Carrier of a plug-in mains supply: floor, right wall and face of a 73.5×185×40 mm body. Positions in mm from left (x), face (y), underside (z).

Face: fan 40×40×28, axis x21.6/z20.2, holes 32 apart, blowing out; inlet 20×27.5, x53.2/z22.2, inserted from above; lamp Ø4.4, x67.5/z4.6; strap anchor 6×2.6, x53.2/z4.5. Handle pins Ø3, y−3.8/z20.2, 35.4 over ears, pull 150 N.

Wall: latch leaf 16 high, z19.5, moving 5.7 inward; rivets y49/z21.5, y64.5/z18; barbs y6.5–16, z13.1, z25.9.

Floor (x/y): board at z5, M3 at 64.5/20.2, 63.2/180.5, 11.8/180.5, 6.3/65.5, 6.3/122.9; M4 earth 46.8/21.2; earthing fingers 4.6 wide, x21.7, 30, 39.4, 47.7, y43.2–55.8; Ø3 rivets 27.2/60.5, 42.2/60.5, 10/34.5, 35/34.5, the last two for the foil closing the floor under the fan.

Cover: M3 at 68.6/5.2 (top), y33/z11.2, y33/z29.2 (left); hooks 4 wide, toes 2.5, y80.5, 169 (wall), y78, 177 (floor), sliding 3.5 forward. 100,000 yearly.

One piece has to locate nearly everything, so I fold it from a single blank of 0.76 mm galvanised steel. At 100,000 a year that is progressive-die work, with one inside bend radius of 0.76 mm throughout.

The fan is as high as the body. A sheet under it would push it out at the top, so the floor is cut away there, 42 x 29.7 mm. The foil that closes it is 0.2 mm thick, so the fan still stands 0.2 mm above the body, and the bay must leave room for that. The guard is a hub on four 1.8 mm spokes, cut from the face itself. Flanges at least 6 mm deep on both sides stiffen it, because the handle's ears fold out just inside them. The ears are 8 mm high, and their bends under the 150 N pull are what I would test first.

The inlet's slot is open at the top. The face's window ends 7.2 mm in from the right side and stops the latch.

Three board screws get clinched standoffs. The two at the left edge get ledges folded from the floor's flange, with drawn collars for the thread. The earth screw has its own folded bridge.

CAD program (FreeCAD, mm):

```python
"""Base. Floor, right wall, and the face with its fan guard and handle ears.

Drawn with the standoffs clinched: their holes are punched at 5.4, and clinching closes them to 4.6.
"""

import math

import FreeCAD as App
import Part
from FreeCAD import Vector

W, L, H = 73.5, 185, 40
T = 0.76                          # sheet, and the inside radius of its bends
B, M = 2 * T, T / 2               # a bend's outside radius; the sheet's middle
PLAY, RELIEF = 0.04, 1.2
LAP = T + PLAY                    # the outside of a flange that lies within a wall
WELL_X, WELL_Y = 42, 29.7         # cut-out round the fan
TOP_HOOKS, FLOOR_HOOKS = (80.5, 169), (78, 177)
HOOK, TOE, HOOK_H, TOE_H, SLIDE, HOOK_PLAY = 4, 2.5, 4, 1.7, 3.5, 0.3
LIP_H = 3.4                       # the floor's inner flange
NOTCH_Y = (54, 74)
REST_X, REST_Y = 4.5, (39, 44)    # ledge under the board's front corner
LEDGE_SCREWS, LEDGE_X, LEDGE_W = [(6.3, 65.5), (6.3, 122.9)], 9.8, 7   # they hold the board down on both sides of its heavy parts
TOP_SCREW = (68.6, 5.2)
SIDE_SCREWS = [(33, 11.2), (33, 29.2)]   # y, z in the left wall; they take the handle's pull
COLLAR_H = 0.8
RIVET_HOLE = 3.1
RIVET_HEAD = 4
CORNER_RIVETS = [(4.6, 7.2), (4.6, 32.8)]
STANDOFFS, STANDOFF_AF = [(64.5, 20.2), (63.2, 180.5), (11.8, 180.5)], 6.4
CLINCH_D, CLINCH_H = 4.6, 0.25    # the standoff's groove and head
EARTH, EARTH_Z, EARTH_Y, EARTH_COLLAR = (46.8, 21.2), 5, (11.4, 25.4), 1   # the earth wire's own M4 bridge; its long leg bears the screw's torque
FOIL = 0.2
FAN = 40
FAN_HOLES = 32
FAN_SCREW_D = 4
FAN_X, FAN_Z = 21.6, FOIL + FAN / 2
HUB_D, HUB_FLATS, SPOKE, PAD, FLANGE_L = 21, 18, 1.8, 8, 6
SHIELD_RIVETS = [(10, 34.5), (35, 34.5)]
EAR_X, EAR_Y, EAR_R = 17.7, -3.8, 4
LEAF_Z = 19.5
LEAF_H = 16
LEAF_RIVETS = [(49, 21.5), (64.5, 18)]
BARB_Y = 6.5
BARB_L = 9.5
BARB_SPAN = 13.6
WINDOW_X = 66.3
SPRING_X = 34.7
FINGER_XS = (-13, -4.7, 4.7, 13)
FINGER_W = 4.6
FINGER_Y = (43.2, 55.8)
SPRING_RIVETS = [(-7.5, 60.5), (7.5, 60.5)]
INLET_X = 53.2
INLET_Z = 22.2
INLET_W = 20
INLET_H = 27.5
LAMP_X, LAMP_Z, LAMP_HOLE = 67.5, 4.6, 4.4
STRAP_Z = 4.5
ANCHOR = (6, 2.6)
BOARD_Z = 5


def side(x):
    """Placement (y, z) at x; it extrudes toward +x."""
    return App.Placement(Vector(x, 0, 0), App.Rotation(Vector(1, 1, 1), 120))


def front(y):
    """Placement (x, z) at y; it extrudes toward -y."""
    return App.Placement(Vector(0, y, 0), App.Rotation(Vector(1, 0, 0), 90))


def level(z):
    return App.Placement(Vector(0, 0, z), App.Rotation())


def panel(plane, u0, u1, v0, v1, r=0):
    """Rectangle of sheet, with corner radius r."""
    sheet = Part.makeBox(u1 - u0, v1 - v0, T, Vector(u0, v0, 0))
    if r:
        corners = [e for e in sheet.Edges if abs(e.Vertexes[0].Z - e.Vertexes[1].Z) > T / 2]
        sheet = sheet.makeFillet(r, corners)
    sheet.Placement = plane
    return sheet


def block(x0, x1, y0, y1, z0, z1):
    return Part.makeBox(x1 - x0, y1 - y0, z1 - z0, Vector(x0, y0, z0))


def rounds(plane, places, d, length):
    """Pins or holes that start on a plane."""
    pins = Part.makeCompound([Part.makeCylinder(d / 2, length, Vector(u, v, 0)) for u, v in places])
    pins.Placement = plane
    return pins


def folded(plane, width, points, t=T, r=T):
    """Sheet of thickness t whose middle follows the points, with square bends of inside radius r."""
    middle = [Vector(x, y, 0) for x, y in points]
    bend = r + t / 2
    section = []
    for path in (middle, middle[::-1]):                   # up one face of the sheet, back along the other
        ways = [(b - a).normalize() for a, b in zip(path, path[1:])]
        offsets = [Vector(-way.y, way.x, 0) * (t / 2) for way in ways]
        last = path[0] + offsets[0]
        section.append(Part.LineSegment(path[0] - offsets[0], last))
        for i, corner in enumerate(path[1:-1]):
            p = corner - ways[i] * bend + offsets[i]
            q = corner + ways[i + 1] * bend + offsets[i + 1]
            centre = corner + (ways[i + 1] - ways[i]) * bend
            outward = (corner - centre).normalize()
            section.append(Part.LineSegment(last, p))
            section.append(Part.Arc(p, centre + outward * (p - centre).Length, q))
            last = q
        section.append(Part.LineSegment(last, path[-1] + offsets[-1]))
    sheet = Part.Face(Part.Wire([s.toShape() for s in section])).extrude(Vector(0, 0, width))
    sheet.Placement = plane
    return sheet


def collars(body, plane, places, d, height=COLLAR_H):
    """Drawn and tapped holes; each stands on the plane and passes through the sheet."""
    return body.fuse(rounds(plane, places, d + T, T + height)).cut(rounds(plane, places, d, T + height))


def countersinks(body, plane, places, hole, head):
    """Through one sheet, from its outer face."""
    inward = Vector(0, 0, -1)
    for u, v in places:
        start = Vector(u, v, 0)
        drill = Part.makeCylinder(hole / 2, T, start, inward)
        sink = Part.makeCone(head / 2, hole / 2, (head - hole) / 2, start, inward)   # 90 degrees
        tool = Part.makeCompound([drill.fuse(sink)])
        tool.Placement = plane
        body = body.cut(tool)
    return body


OUTSIDE = {"floor": App.Placement(Vector(0, 0, 0), App.Rotation(Vector(1, 1, 0), 180)),   # places on it are (y, x)
           "right": side(W)}
FAN_CENTRE = (FAN_X, FAN_Z)
FAN_SCREWS = [(FAN_X + i * FAN_HOLES / 2, FAN_Z + k * FAN_HOLES / 2) for k in (1, -1) for i in (-1, 1)]
SPRING_HOLES = [(SPRING_X + x, y) for x, y in SPRING_RIVETS]
INLET_L, INLET_R = INLET_X - INLET_W / 2, INLET_X + INLET_W / 2
SILL = INLET_Z - INLET_H / 2
FACE_R = W - LAP - B              # where the face's corner tabs begin to bend

base = folded(front(L), L, [(LAP + M, LIP_H), (LAP + M, M), (W - M, M), (W - M, H)])
base = base.cut(block(0, WELL_X, 0, WELL_Y, 0, H))
base = base.cut(block(0, W, 0, LAP + B, 0, LAP + B))
base = base.fuse(folded(side(WELL_X), FACE_R - WELL_X, [(4, M), (M, M), (M, B + 0.4)]))

# Face with the fan guard
guard_l, guard_r = LAP + B, INLET_L - 0.1 - B
opening = rounds(front(T), [FAN_CENTRE], FAN - 1, T).common(
    panel(front(T), FAN_X - EAR_X - T, FAN_X + EAR_X + T, FAN_Z - FAN / 2, FAN_Z + FAN / 2))
hub = rounds(front(T), [FAN_CENTRE], HUB_D, T).common(
    panel(front(T), FAN_X - HUB_FLATS / 2, FAN_X + HUB_FLATS / 2, FAN_Z - FAN / 2, FAN_Z + FAN / 2))
for turn in (45, -45):
    spoke = panel(front(T), FAN_X - FAN / 2, FAN_X + FAN / 2, FAN_Z - SPOKE / 2, FAN_Z + SPOKE / 2)
    hub = hub.fuse(spoke.rotated(Vector(FAN_X, 0, FAN_Z), Vector(0, 1, 0), turn))
face = (
    panel(front(T), guard_l, guard_r, 0, H, 1)
    .fuse(panel(front(T), guard_r - 2, FACE_R, B, SILL))
    .fuse(panel(front(T), INLET_R, FACE_R, B, H - T - B))
    .cut(panel(front(T), WELL_X - RELIEF, WELL_X, -1, B + 0.5))
    .cut(panel(front(T), WINDOW_X, W, LEAF_Z - LEAF_H / 2 - 0.5, LEAF_Z + LEAF_H / 2 + 0.5, 0.8))
    .cut(panel(front(T), FAN_X - FAN / 2 + PAD, FAN_X + FAN / 2 - PAD, -1, H + 1))
    .cut(opening)
    .fuse(hub)
    .cut(rounds(front(T), FAN_SCREWS, FAN_SCREW_D + 0.3, T))
    .cut(rounds(front(T), [(LAMP_X, LAMP_Z)], LAMP_HOLE, T))
    .cut(panel(front(T), INLET_X - ANCHOR[0] / 2 - 0.1, INLET_X + ANCHOR[0] / 2 + 0.1,
               STRAP_Z - ANCHOR[1] / 2 - 0.1, STRAP_Z + ANCHOR[1] / 2 + 0.1))
)
base = base.fuse(face)
for x in (INLET_X, LAMP_X - 0.8):                         # reliefs under the holes near the bend
    base = base.cut(block(x - 3, x + 3, 0, LAP + B, 0, B))
for way in (-1, 1):                                       # handle ears
    x = FAN_X + way * (EAR_X - M)
    base = (
        base.fuse(folded(level(FAN_Z - EAR_R), 2 * EAR_R, [(x + way * (B - M + 0.3), M), (x, M), (x, EAR_Y)]))
        .fuse(rounds(side(x - M), [(EAR_Y, FAN_Z)], 2 * EAR_R, T))
        .cut(rounds(side(x - M), [(EAR_Y, FAN_Z)], RIVET_HOLE, T))
    )

# Flanges that stiffen the guard; the left one takes two cover screws
base = base.fuse(folded(level(2), H - 4, [(guard_l + 0.5, M), (LAP + M, M), (LAP + M, FLANGE_L)]))
base = base.fuse(panel(side(LAP), 3, SIDE_SCREWS[0][0] + 5, SIDE_SCREWS[0][1] - 5, SIDE_SCREWS[1][1] + 5, 2))
base = collars(base, side(LAP), SIDE_SCREWS, 3)
base = base.fuse(folded(level(SILL + RELIEF), H - 2 - SILL - RELIEF,
                        [(guard_r - 0.5, M), (guard_r + B - M, M), (guard_r + B - M, FLANGE_L)]))
for y, z in CORNER_RIVETS:                                # tabs that tie the face to the wall
    base = base.fuse(folded(level(z - 3.6), 7.2, [(FACE_R - 1, M), (W - LAP - M, M), (W - LAP - M, y + 4)]))
base = base.fuse(folded(side(INLET_R + 1.8), FACE_R - INLET_R - 1.8,
                        [(M, H - 5), (M, H - T - M), (TOP_SCREW[1] + 4, H - T - M)]))
base = base.fuse(block(FACE_R - 1, FACE_R + 0.6, B + RELIEF, TOP_SCREW[1] + 4, H - B, H - T))
base = collars(base, level(H - B - COLLAR_H), [TOP_SCREW], 3)

# Right wall: hook slots, notch, barb slots, rivet holes
for y in TOP_HOOKS:
    base = base.cut(panel(side(W - T), y - 0.1, y + HOOK + SLIDE + 0.5, H - HOOK_H, H))
    base = base.cut(panel(side(W - T), y - TOE - 0.3, y, H - HOOK_H, H - HOOK_H + TOE_H + HOOK_PLAY))
base = base.cut(panel(side(W - T), *NOTCH_Y, H - 2, H + 2, 0.6))
for way in (-1, 1):
    z = LEAF_Z + way * (BARB_SPAN / 2 - 0.8)
    base = base.cut(panel(side(W - T), BARB_Y - 0.6, BARB_Y + BARB_L + 0.3, z - 1.05, z + 1.05, 0.4))
base = base.cut(rounds(side(W - LAP - T), CORNER_RIVETS, RIVET_HOLE, T))
base = countersinks(base, OUTSIDE["right"], CORNER_RIVETS + LEAF_RIVETS, RIVET_HOLE, RIVET_HEAD)

# Floor: hooks for the cover, board ledges, earth bridge, windows, holes
for y in FLOOR_HOOKS:
    base = (
        base.cut(block(0, LAP + B + 0.5, y - RELIEF, y + HOOK + TOE + 2 * RELIEF, 0, LIP_H))
        .fuse(folded(front(y + HOOK), HOOK, [(M, HOOK_H), (M, M), (4, M)]))
        .fuse(block(0, T, y, y + HOOK + TOE, HOOK_H - TOE_H, HOOK_H))
    )
for (y0, y1), x in [(REST_Y, REST_X)] + [((y - LEDGE_W / 2, y + LEDGE_W / 2), LEDGE_X) for _, y in LEDGE_SCREWS]:
    base = base.fuse(folded(front(y1), y1 - y0, [(LAP + M, B), (LAP + M, BOARD_Z - M), (x, BOARD_Z - M)]))
base = collars(base, level(BOARD_Z - T - COLLAR_H), LEDGE_SCREWS, 3)
# The reliefs of the earth bridge notch the floor beside the fan well
near, far = EARTH_Y
base = base.cut(block(WELL_X, WELL_X + B + 0.3, near - RELIEF, far + RELIEF, 0, T))
foot = 2 * EARTH[0] - WELL_X - M
base = base.fuse(folded(front(far), far - near,
                        [(WELL_X + 3, M), (WELL_X + M, M), (WELL_X + M, EARTH_Z - M), (foot, EARTH_Z - M), (foot, LAP)]))
base = collars(base, level(EARTH_Z - T - EARTH_COLLAR), [EARTH], 4, EARTH_COLLAR)
for x in FINGER_XS:
    base = base.cut(panel(level(0), SPRING_X + x - FINGER_W / 2 - 0.4, SPRING_X + x + FINGER_W / 2 + 0.4, *FINGER_Y, 0.4))
base = countersinks(base, OUTSIDE["floor"], [(y, x) for x, y in SPRING_HOLES + SHIELD_RIVETS], RIVET_HOLE, RIVET_HEAD)
base = base.cut(rounds(level(0), STANDOFFS, CLINCH_D, T))
# each standoff's head has pushed the sheet into its groove
corner_r = STANDOFF_AF / 2 / math.cos(math.pi / 6)
for x, y in STANDOFFS:
    hexagon = [Vector(x + corner_r * math.cos(i * math.pi / 3), y + corner_r * math.sin(i * math.pi / 3), 0)
               for i in range(6)]
    base = base.cut(Part.Face(Part.makePolygon(hexagon + hexagon[:1])).extrude(Vector(0, 0, CLINCH_H)))

result = base.removeSplitter()
Part.show(result)
```
